The track frame of a small crawler stands clear of its hull. Two struts per side, and a shorter tie at the idler's guide, bridge the gap, and this is the strut.

- It joins two parallel steel faces, 80 mm apart: a mounting plate against the hull, and the side of a frame member. The frame is made of 50 × 20 × 2.5 mm steel tube, 20 mm thick across the gap.
- At one place the frame member offers a face 50 mm high; at the other, one 50 mm wide with little height to spare. One design should serve both.
- When the laden machine drops off a kerb, one strut may take 2.7 kN upward in the frame's middle plane, 90 mm from the mounting plate.
- Mud and water.
- 480 a year; it should cost next to nothing.

Low cost and two flat steel faces point to a sawn length of the tube that the frame already uses: S235, 50 × 20 × 2.5 mm, 80 mm long. The ends are square cuts, ready to weld all round, and no further stock is needed.

The same piece stands upright against the 50 mm high face and lies flat where height is short. Flat is the weaker way. There the section modulus is (50 × 20³ - 45 × 15³) / (12 × 10) = 2,070 mm³, or 1,960 with the rounded corners, so the drop gives 2,700 × 90 / 1,960 = 124 MPa at the mounting plate, about half of the steel's yield. Upright, it sees less.

A solid bar would be heavier for little gain. An open channel would twist when the frame is pulled fore and aft, which the closed tube resists.

CAD program (OpenSCAD, mm):

```openscad
// Outrigger.

$fn = 96;

HULL_Y = 260;
TRACK_Y = 358;
BEAM_H = 50;
BEAM_W = 20;
TUBE_WALL = 2.5;
TUBE_R = 4;
STRAP_T = 8;
OUTRIGGER_L = TRACK_Y - HULL_Y - STRAP_T - BEAM_W / 2;

eps = 0.01;

module rounded(width, height, radius) {
    offset(r = radius)
        square([width - 2 * radius, height - 2 * radius], center = true);
}

module tube(width, height, length, wall, radius) {
    difference() {
        linear_extrude(length)
            rounded(width, height, radius);
        translate([0, 0, -eps])
            linear_extrude(length + 2 * eps)
                rounded(width - 2 * wall, height - 2 * wall, radius - wall);
    }
}

tube(BEAM_H, BEAM_W, OUTRIGGER_L, TUBE_WALL, TUBE_R);
```
